The piston of a model car's damper moves through silicone oil of 350 cSt in a 10.5 mm aluminium bore. It sits on a 3 mm rod between two E-clips, 6.3 mm in outside diameter, whose facing sides are 3 mm apart. The damper should resist with about 60 N s/m, near half of critical for the car's springs, equally in both directions. Stroke is 19 mm. The bore is anodised and must not be scored. A year's cars take 48.

Damping comes from forcing oil through small holes, so their size is worked out first. The piston sweeps about 79 mm². The oil also loses pressure on its way into and out of so short a hole, which in slow flow counts as 0.59 diameters more length, so 3 mm act as 3.77 mm with holes of 1.3 mm. With oil of 0.34 Pa s, two such holes give 128 × 0.34 × 0.00377 × (79 × 10⁻⁶)²/(2π × 0.0013⁴) = 57 N s/m, 5% under the 60 N s/m wanted. Holes of 1.2 mm would give 77 N s/m, over a quarter too much.

The holes lie at 3.85 mm radius. Their inner edges are then at 3.2 mm, just outside the clips' 3.15 mm, so the clips do not cover them. Outside them 0.7 mm of wall remains.

The outside is 10.4 mm, which leaves 0.05 mm all round; what leaks there is under 1% of the flow through the holes. Acetal slides on the anodised bore without scoring it and does not swell in silicone oil. The piston is turned, drilled 3.1 mm and parted off, and the two oil holes are drilled in a jig.

The model, in FreeCAD:

```python
"""Shock piston."""

import FreeCAD as App
import Part
from FreeCAD import Vector

SHOCK_BORE = 10.5
SHOCK_ROD_D = 3
PISTON_T, PISTON_HOLE, PISTON_HOLE_R = 3, 1.3, 3.85


def turned(profile):
    """A closed profile of (diameter, place along the axis), revolved."""
    points = [Vector(d / 2, 0, z) for d, z in profile]
    section = Part.Face(Part.makePolygon(points + points[:1]))
    return section.revolve(Vector(0, 0, 0), Vector(0, 0, 1), 360)


def chamfered_bar(d, start, end, edge=0.3):
    return [(d - 2 * edge, start), (d, start + edge), (d, end - edge), (d - 2 * edge, end)]


GUIDE_D = SHOCK_ROD_D + 0.1
SHOCK_PISTON = chamfered_bar(SHOCK_BORE - 0.1, 0, PISTON_T)


def bushed(profile, hole):
    return turned([(hole, profile[0][1]), *profile, (hole, profile[-1][1])])


def make_shock_piston():
    piston = bushed(SHOCK_PISTON, GUIDE_D)
    holes = [
        Part.makeCylinder(PISTON_HOLE / 2, PISTON_T + 2, Vector(x, 0, -1))
        for x in (PISTON_HOLE_R, -PISTON_HOLE_R)
    ]
    return piston.cut(holes)


result = make_shock_piston()
Part.show(result)
```
